Design the pressure shell of an air-driven DN25 acid valve, 5,000 a year. All sizes run from the ball's centre. The 41 mm ball floats between seats 34.8 mm across, backs at 19.4 mm, each on a 28 x 2 O-ring. On the right a carrier, 43.8 mm across, seals at 20 mm and has a 48 x 2 left-hand thread. Union nuts, 60 x 3, hold pipe ends at ±45 mm; only the left one seals here, on a 28 x 2.5 ring. The 16.85 mm stem has two O-rings; its 21 mm collar and washer stop at 22.8 mm. An 18.8 mm coupling turns above 39.5 mm. The drive sits at 51 mm on four M5 studs, 36 mm circle, with a 25 x 3.2 mm recess. Two M6 screws, 25 mm apart, hold it to a rail 40 mm below. It sees 10 bar, 15 on test, and 15.4 N m if the ball sticks. Stem leakage must escape below the drive. The acid demands the resistance of PVDF pipe.

The acid settles the material: PVDF, injection moulded on cores. It shrinks by 2 to 3 per cent, so threads, sealing bore, seat pocket, stem bore and recess are cut afterwards.

The barrel is 56 mm across. Round the 44 mm sealing bore that leaves 6 mm, or 5.6 mm at the sunk side panels, and 1.5 x 44 / (2 x 5.6) = 5.9 MPa on test. The left end is closed down to the 25 mm passage, and six curved pockets core its thick wall.

The neck is 25 mm across. Its thinnest place is the 2.5 mm wall round the coupling's 20 mm room, where 15.4 N m gives 8.5 MPa in shear even without the four ribs. A 2.4 mm drain leaves that room at the back, 0.2 mm above its floor and beside the rib. The flange is 9 mm thick, with flats below for the stud washers. The foot is cored from below, leaving two 13 mm bosses for M6 inserts.

CAD program (CadQuery, mm):

```python
"""Body."""

import math
import cadquery as cq

PIPE_Z = 40  # pipe axis above the foot
BORE = 25  # DN25
DRAFT_ANGLE = 0.6  # of moulded walls
DRAFT = math.tan(math.radians(DRAFT_ANGLE))
LEAD_IN = 0.5
BARREL_D = 56
BODY_HALF = 45
UNION_D = 60
UNION_FROM = 30
CHAMBER_D, CHAMBER_END = 43, 15.5
SEAL_BORE, SEAL_FROM, SEAL_TO = 44, 13, 30
CARRIER_THREAD = 48
CARRIER_FROM = 34
CORING_R, CORING_W, CORING_END, CORINGS, CORING_SPAN = 21.5, 5.2, 19.8, 6, 41  # pockets that even out the closed end's wall
PANEL_W, PANEL_H, PANEL_DEPTH = 46, 22, 0.4
FOOT_L = 37
FOOT_W, FOOT_WALL = 32, 3.5
FOOT_NOTCH_W, FOOT_NOTCH_H = 14, 1.5
INSERT_X = 12.5
INSERT_D = 7
INSERT_BOSS_D = 13
NECK_D = 25
RIB_T, RIB_REACH, RIB_FOOT = 3.5, 20.5, 16
FLANGE_D, FLANGE_FROM, FLANGE_TOP = 46, 42, 51  # ISO 5211 F03
F03_PCD = 36
RECESS_D, RECESS_H = 25, 3.2  # ISO 5211 F03 recess, for a spigot of 3 or for the centring ring
ROOM_FLOOR, DRAIN_D, DRAIN_X, DRAIN_Z = 38.8, 2.4, 4.5, 40.2  # what weeps past the stem's rings runs out at the back of the neck
FLANGE_POCKET_R, FLANGE_POCKET_W, FLANGE_POCKET_H, FLANGE_POCKET_SPAN = 17.5, 5.5, 5.5, 26
STUD_HOLE = 5.5
WASHER_SEAT_D, WASHER_SEAT_AT, WASHER_SEAT_H = 32, 28.7, 0.4  # flats under the flange for the washers
BALL_D = 41
POCKET_D, POCKET_FLOOR = 35, 19.5
FACE_GROOVE_R = 14  # inner radius of the grooves for the seat and union rings
SEAT_GROOVE_W = 2.8
SEAT_GROOVE_H = 1.5
UNION_GROOVE_W = 3.3
UNION_GROOVE_H = 1.9
STEM_BORE = 17
COLLAR_TO = 21.8
STEM_WASHER_T = 1
COLLAR_ROOM = 21.6
ADAPTER_ROOM = 20


def half_section(points, plane="XZ"):
    """A polygon to revolve: (r, z) about Z, or (x, r) about X on the XY plane."""
    return cq.Workplane(plane).polyline(points).close()


def about_x(points):
    """A solid of revolution about X from points (x, r)."""
    return half_section(points, "XY").revolve(360, (0, 0, 0), (1, 0, 0))


def kidneys(plane, radius, width, count, span, depth, taper=1):
    """A ring of curved pockets, each spanning so many degrees between its end centres; depth is signed along the plane's normal."""
    top = width / 2
    floor = top - abs(depth) * math.tan(math.radians(taper))
    axis = (0, 0, 0), (0, 0, 1)

    # Curved middle, then a half cone at each end
    middle = (
        half_section([(radius - top, 0), (radius, 0), (radius + top, 0), (radius + floor, depth), (radius, depth), (radius - floor, depth)])
        .revolve(span, (0, 0, 0), (0, 1, 0))
        .rotate(*axis, -span / 2)
    )
    faces = middle.faces("%CONE or |Z").vals()
    for side in (1, -1):
        end = (
            half_section([(radius, 0), (radius + side * top, 0), (radius + side * floor, depth), (radius, depth)])
            .revolve(180, (radius, 0, 0), (radius, 1, 0))
            .rotate(*axis, side * span / 2)
        )
        faces += end.faces("%CONE or |Z").vals()
    pocket = cq.Solid.makeSolid(cq.Shell.makeShell(faces)).clean()

    pockets = [pocket.rotate(cq.Vector(0, 0, 0), cq.Vector(0, 0, 1), 360 * k / count).moved(plane.location) for k in range(count)]
    return cq.Workplane(obj=cq.Compound.makeCompound(pockets))


def face_groove(face, width, depth):
    """Points (r, z) of a groove in an end face, going outward; depth is signed along z."""
    return [(FACE_GROOVE_R, face), (FACE_GROOVE_R, face + depth), (FACE_GROOVE_R + width, face + depth), (FACE_GROOVE_R + width, face)]


def corners(width, height):
    return [(sx * width / 2, sy * height / 2) for sx, sy in ((1, 1), (-1, 1), (-1, -1), (1, -1))]


def flange_holes(pcd):
    return corners(pcd / math.sqrt(2), pcd / math.sqrt(2))


def level(z):
    """A horizontal workplane at height z."""
    return cq.Workplane("XY", origin=(0, 0, z))


def body_outside():
    """Barrel, neck, ribs, flange and foot, before the passages are cut."""
    r, thread = BARREL_D / 2, UNION_D / 2
    end = [(UNION_FROM, r), (UNION_FROM + thread - r, thread), (BODY_HALF - 2, thread), (BODY_HALF, thread - 2), (BODY_HALF, 0)]
    inserts = [(INSERT_X, 0), (-INSERT_X, 0)]

    # Foot, cored from below
    lean = FOOT_W / 2 * DRAFT
    body = (
        level(-PIPE_Z)
        .polyline([(FOOT_L / 2, 0), (FOOT_L / 2 - lean, FOOT_W / 2), (lean - FOOT_L / 2, FOOT_W / 2), (-FOOT_L / 2, 0), (lean - FOOT_L / 2, -FOOT_W / 2), (FOOT_L / 2 - lean, -FOOT_W / 2)])
        .close()
        .extrude(PIPE_Z / 2)
        .edges("|Z and (>Y or <Y)")
        .fillet(2)
    )
    core = (
        cq.Workplane("XY", origin=((FOOT_L - FOOT_WALL) / 4, 0, -PIPE_Z))
        .placeSketch(cq.Sketch().rect((FOOT_L - 3 * FOOT_WALL) / 2, FOOT_W - 2 * FOOT_WALL).vertices().fillet(2))
        .extrude(PIPE_Z / 2, taper=1)
    )
    body = body.cut(core).cut(core.mirror("YZ"))

    # Bosses for the inserts, and the notch between them
    bosses = (
        level(-PIPE_Z)
        .pushPoints(inserts)
        .circle(INSERT_BOSS_D / 2)
        .extrude(PIPE_Z / 2, taper=-DRAFT_ANGLE)
        .intersect(cq.Workplane("XY").box(FOOT_L - FOOT_WALL, FOOT_W, 2 * PIPE_Z))
    )
    notch = level(-PIPE_Z).box(FOOT_NOTCH_W, FOOT_W, FOOT_NOTCH_H, centered=(True, True, False))
    body = body.union(bosses).cut(notch)

    # Barrel with a thread at each end
    body = body.union(about_x(end + [(-x, y) for x, y in reversed(end)]))
    body = body.cut(level(-PIPE_Z).pushPoints(inserts).circle(INSERT_D / 2).extrude(PIPE_Z - r + LEAD_IN))

    # Sunk panel on each side
    panels = (
        cq.Workplane("XY")
        .box(PANEL_W, 2 * BARREL_D, PANEL_H)
        .edges("|Y")
        .fillet(2)
        .cut(cq.Workplane("YZ").circle(r - PANEL_DEPTH).extrude(PANEL_W / 2 + 1, both=True))
    )
    body = body.cut(panels)

    # Neck and its four ribs
    neck = level(BALL_D / 2).circle(NECK_D / 2).extrude(FLANGE_FROM - BALL_D / 2)
    long_ribs = level(BALL_D / 2).rect(2 * RIB_REACH, RIB_T).extrude(FLANGE_FROM - BALL_D / 2)
    root, tip = RIB_T / 2 + RIB_REACH * DRAFT, RIB_T / 2
    cross_ribs = (
        cq.Workplane("YZ")
        .polyline([(-RIB_FOOT, BALL_D / 2), (RIB_FOOT, BALL_D / 2), (RIB_REACH, FLANGE_FROM), (-RIB_REACH, FLANGE_FROM)])
        .close()
        .extrude(RIB_T, both=True)
        .intersect(
            cq.Workplane("XY")
            .polyline([(root, 0), (tip, RIB_REACH), (-tip, RIB_REACH), (-root, 0), (-tip, -RIB_REACH), (tip, -RIB_REACH)])
            .close()
            .extrude(FLANGE_FROM)
        )
    )
    body = body.union(neck).union(long_ribs).union(cross_ribs)

    # Top flange, cored from above
    under, edge = FLANGE_FROM - WASHER_SEAT_H, FLANGE_D / 2 + 1
    underside = (
        half_section([(0, under), (edge, under + edge * DRAFT), (edge, FLANGE_FROM), (-edge, FLANGE_FROM), (-edge, under + edge * DRAFT)], "YZ")
        .extrude(edge, both=True)
        .intersect(cq.Workplane("XY").circle(FLANGE_D / 2).extrude(FLANGE_TOP))
    )
    body = body.union(level(FLANGE_FROM).circle(FLANGE_D / 2).extrude(FLANGE_TOP - FLANGE_FROM)).union(underside)
    flange_face = cq.Plane.named("XY", origin=(0, 0, FLANGE_TOP))
    body = body.cut(kidneys(flange_face, FLANGE_POCKET_R, FLANGE_POCKET_W, 4, FLANGE_POCKET_SPAN, -FLANGE_POCKET_H))
    body = body.cut(
        level(FLANGE_TOP)
        .pushPoints(flange_holes(F03_PCD))
        .circle(STUD_HOLE / 2 + (FLANGE_TOP - FLANGE_FROM) * DRAFT)
        .extrude(under - FLANGE_TOP, taper=DRAFT_ANGLE)
    )

    # Pockets in the closed end
    closed_face = cq.Plane.named("YZ", origin=(-BODY_HALF, 0, 0))
    return body.cut(kidneys(closed_face, CORING_R, CORING_W, CORINGS, CORING_SPAN, BODY_HALF - CORING_END))


def drain():
    return cq.Workplane("XZ").center(DRAIN_X, DRAIN_Z).circle(DRAIN_D / 2).extrude(-(NECK_D / 2 + 1))


def closed_end(stock=0):
    """Points (x, r) of the passage from the closed end to the ball's chamber, with so much stock in the seat's pocket."""
    mouth, wall = BORE / 2 + (BODY_HALF - POCKET_FLOOR) * DRAFT, POCKET_D / 2 - stock
    outer = [(0, -BODY_HALF), (mouth, -BODY_HALF), (BORE / 2, -POCKET_FLOOR)]
    seat = face_groove(-POCKET_FLOOR, SEAT_GROOVE_W, -SEAT_GROOVE_H)
    pocket = [(wall, -POCKET_FLOOR), (wall, -CHAMBER_END - LEAD_IN), (wall + LEAD_IN, -CHAMBER_END)]
    chamber = [(CHAMBER_D / 2 - (CHAMBER_END + SEAL_FROM) * DRAFT - 1.5, -CHAMBER_END), (CHAMBER_D / 2 - (CHAMBER_END + SEAL_FROM - 1.5) * DRAFT, 1.5 - CHAMBER_END), (CHAMBER_D / 2, SEAL_FROM)]
    return [(x, r) for r, x in outer + seat + pocket + chamber]


def union_groove():
    return about_x([(x, r) for r, x in face_groove(-BODY_HALF, UNION_GROOVE_W, UNION_GROOVE_H)])


seal, thread = SEAL_BORE / 2, CARRIER_THREAD / 2
open_end = [(SEAL_FROM + 1, seal), (SEAL_TO - 2, seal), (SEAL_TO, seal + 0.7), (SEAL_TO, thread + 0.2), (CARRIER_FROM, thread + 0.2), (CARRIER_FROM, thread), (BODY_HALF - 0.3, thread), (BODY_HALF, thread + 0.3), (BODY_HALF, 0)]
bore, cup, recess = STEM_BORE / 2, ADAPTER_ROOM / 2, RECESS_D / 2
roof, step = COLLAR_TO + STEM_WASHER_T, FLANGE_TOP - RECESS_H

body = body_outside().cut(about_x(closed_end() + open_end)).cut(union_groove())
body = body.cut(level(FLANGE_FROM).polarArray(WASHER_SEAT_AT, 45, 360, 4).circle(WASHER_SEAT_D / 2).extrude(-2 * WASHER_SEAT_H))

# Stem bore, with the collar's room below, and the adapter's room and the recess above
stem_passage = half_section([(0, 0), (COLLAR_ROOM / 2, 0), (COLLAR_ROOM / 2, roof), (bore + LEAD_IN, roof), (bore, roof + LEAD_IN), (bore, ROOM_FLOOR), (cup, ROOM_FLOOR), (cup, step - LEAD_IN), (cup + LEAD_IN, step),
                             (recess, step), (recess, FLANGE_TOP - LEAD_IN), (recess + LEAD_IN, FLANGE_TOP), (0, FLANGE_TOP)]).revolve(360, (0, 0, 0), (0, 1, 0))
body = body.cut(stem_passage).cut(drain())

result = body
```
